Three robot cables, two of 14 mm and one of 12 mm, go up through the middle of a greased gearbox and twist by half a turn each way. I need the part that keeps them apart from grease and gears.

It mounts against a seat in the underside of a fixed deck. That seat is our datum. The deck has a 45 mm bore, 27 mm long, and three M5 threads on a 60 mm circle. The seat round the bore is 76 mm across and sunk 3 mm, with free room below. From 59 to 110 mm above the datum a gear with a 50 mm bore spins round the part at up to 920 rpm. At 129 to 137 mm a 45 mm lip seal runs on it, at 25 rpm at most. From there up to the floor of the room above, at 154 mm, a 47 mm hole turns round the part, and the cables must not rub on its edge. Grease must not creep down through the deck bore either. 300 a year.

Everything here is round about one axis, so the tube and its flange are turned in one piece from C45 bar.

The outside is 45 mm less 0.04 mm of play. It fits the deck bore, leaves 2.5 mm to the spinning gear and 1 mm to the hole in the upper floor, and is the running face of the lip seal. At 25 rpm the seal rubs at only 0.06 m/s, so the steel stays unhardened. But a face that is only turned would wear the lip and let grease past it. So from 125 to 141 mm above the seat, 4 mm past the seal at each end, the outside is plunge-ground to Ra 0.2 to 0.8 µm, which leaves no spiral marks. The lathe leaves 0.2 mm on the diameter there, and the wheel brings it down to the same diameter as the rest. The bore is 39 mm. The three cables in a bundle need about 30 mm, so they can twist freely, and the wall is still 3 mm.

A groove 12 to 14 mm above the flange takes an O-ring inside the deck bore and stops the grease there. The flange is 72 mm wide and 6 mm thick, with three holes for M5. The tube rises 157 mm from its seat, 3 mm past the upper floor. Both ends of the bore are chamfered to spare the cables.

The part in build123d (millimetres):

```python
"""Cable tube."""

import math
from typing import NamedTuple
from build123d import *

LEAD_IN = 0.5
PITCH = {3: 0.5, 4: 0.7, 5: 0.8, 6: 1, 8: 1.25, 10: 1.5, 12: 1.75, 16: 2}
CLEARANCE = {3: 3.4, 4: 4.5, 5: 5.5, 6: 6.6, 8: 9, 10: 11, 12: 13.5, 16: 18}
DRILL_POINT = 140
DOWN = (0, 0, -1)
AHEAD = (1, 0, 0)
FAR = (0, 1, 0)


def facing(origin, normal, x=None):
    """A face of a piece: its normal points out of the metal."""
    return Plane(origin, x_dir=x or (FAR if abs(normal[0]) == 1 else AHEAD), z_dir=normal)


def under(z, x=0, y=0):
    return facing((x, y, z), DOWN)


def xyz(v):
    return [round(c, 3) for c in v]


def polar(r, angle):
    return r * math.cos(math.radians(angle)), r * math.sin(math.radians(angle))


def circle_of(d, count, first=0):
    return [polar(d / 2, first + 360 * k / count) for k in range(count)]


def oblong(x0, x1, y0, y1, r=0):
    return [(x0, y0, r), (x1, y0, r), (x1, y1, r), (x0, y1, r)]


def turns(corners):
    """Each corner (x, y), (x, y, radius) or (x, y, -chamfer) as (way in, middle of its arc or None, way out)."""
    out = []
    for before, here, after in zip(corners[-1:] + corners[:-1], corners, corners[1:] + corners[:1]):
        p, r = Vector(*here[:2]), here[2] if len(here) > 2 else 0
        a, b = ((Vector(*q[:2]) - p).normalized() for q in (before, after))
        half = math.radians(a.get_angle(b)) / 2
        run = r / math.tan(half) if r > 0 else -r
        out.append((p + a * run, p + (a + b).normalized() * (r / math.sin(half) - r) if r > 0 else None, p + b * run))
    return out


def outline(corners, at=Plane.XY):
    """A sketch from its corners."""
    edges, run = [], turns(corners)
    for (a, middle, b), (onward, _, _) in zip(run, run[1:] + run[:1]):
        if middle is not None:
            edges.append(Edge.make_three_point_arc(a, middle, b))
        edges += [Edge.make_line(p, q) for p, q in ((a if middle is None else b, b), (b, onward)) if (p - q).length > 1e-6]
    face = Face(Wire(edges))
    return at * (face if face.normal_at().Z > 0 else -face)


def section(corners):
    """The half section (radius, z) of a round piece."""
    return outline(corners, Plane.XZ)


def turned(corners, at=Plane.XY):
    return at * Solid.revolve(section(corners), 360, Axis.Z)


class Holes(NamedTuple):
    """Like holes in one face: drilled, tapped, reamed, flat (a counterbore or pocket), bored (a seat with a lead-in) or a slot between two spots."""
    kind: str
    face: Plane
    spots: list
    d: float
    depth: float
    through: float = 0  # of a tapped or reamed hole: the wall that its drill passes
    pitch: float = 0
    above: float = 0  # metal that stands above the face
    chip_room: float = 1.5  # under a blind reamed hole
    point: float = DRILL_POINT

    @property
    def core(self):
        return round(self.d - self.pitch + 0.01, 1) if self.kind == "tapped" else round(self.d - 0.2, 1)

    @property
    def drilled_to(self):
        return self.through or self.depth + (3.5 * self.pitch if self.kind == "tapped" else self.chip_room)

    def places(self, lift=0, at=Location()):
        return [at * self.face.location * Pos(x, y, lift) for x, y in self.spots]

    def threads(self):
        return [{"male": False, "d": self.d, "pitch": self.pitch, "from": xyz(a.position), "to": xyz(b.position)} for a, b in zip(self.places(), self.places(-self.depth))]


def drilled(face, spots, d, depth, above=0):
    return Holes("drilled", face, spots, d, depth, above=above)


def clear(face, spots, m, depth, above=0):
    return drilled(face, spots, CLEARANCE[m], depth, above)


def tapped(face, spots, m, depth, through=0, pitch=0, above=0):
    return Holes("tapped", face, spots, m, depth, through, pitch or PITCH[m], above)


def cut(*patterns):
    """Cuts patterns of holes in the piece that is being built."""
    for h in patterns:
        if h.kind == "slot":
            slot = Face(Wire([Edge.make_line(*h.spots)]).offset_2d(h.d / 2))
            add(h.face * Solid.extrude(slot, (0, 0, -h.depth)), mode=Mode.SUBTRACT)
            continue
        r, side = h.d / 2, [(h.d / 2, h.above), (h.d / 2, -h.depth)]
        if h.kind == "bored":
            side = [*([(r + LEAD_IN, h.above)] if h.above else []), (r + LEAD_IN, 0), (r, -LEAD_IN), (r, -h.depth)]
        if h.kind in ("tapped", "reamed") and h.drilled_to > h.depth:
            side += [(h.core / 2, -h.depth), (h.core / 2, -h.drilled_to)]
        point = h.core / 2 / math.tan(math.radians(h.point / 2)) if h.kind in ("tapped", "reamed") and not h.through else 0
        tool = turned([(0, h.above), *side, (0, side[-1][1] - point)])
        add([tool.moved(place) for place in h.places()], mode=Mode.SUBTRACT)


CARRIER_SCREW_SEAT = 81
TUBE_D, TUBE_BORE, TUBE_FLANGE, TUBE_FLANGE_THICK, TUBE_TOP = 45, 39, 72, 6, 238
TUBE_RING, TUBE_GROOVE = (42.6, 1.5), (12, 14)  # it seals the cable tube in the deck
TUBE_SCREW_HOLES = tapped(under(CARRIER_SCREW_SEAT), circle_of(60, 3), 5, 12)
TUBE_LENGTH = TUBE_TOP - CARRIER_SCREW_SEAT
# The lip seal's track, from z = 125 to 141, is plunge-ground to Ra 0.2 to 0.8 µm
CABLE_TUBE_OUTSIDE = [(TUBE_FLANGE / 2, -TUBE_FLANGE_THICK, -LEAD_IN), (TUBE_FLANGE / 2, 0, -LEAD_IN), (TUBE_D / 2 - 0.02, 0), (TUBE_D / 2 - 0.02, TUBE_LENGTH, -1)]
CABLE_TUBE_INSIDE = [(TUBE_BORE / 2, -TUBE_FLANGE_THICK, -2), (TUBE_BORE / 2, TUBE_LENGTH, -1)]
TUBE_FLANGE_HOLES = clear(under(-TUBE_FLANGE_THICK), TUBE_SCREW_HOLES.spots, 5, TUBE_FLANGE_THICK)

with BuildPart() as tube:
    revolve(section(CABLE_TUBE_OUTSIDE + CABLE_TUBE_INSIDE[::-1]), Axis.Z)
    revolve(section(oblong(TUBE_RING[0] / 2, TUBE_D / 2, *TUBE_GROOVE)), Axis.Z, mode=Mode.SUBTRACT)
    cut(TUBE_FLANGE_HOLES)

result = tube.part
```
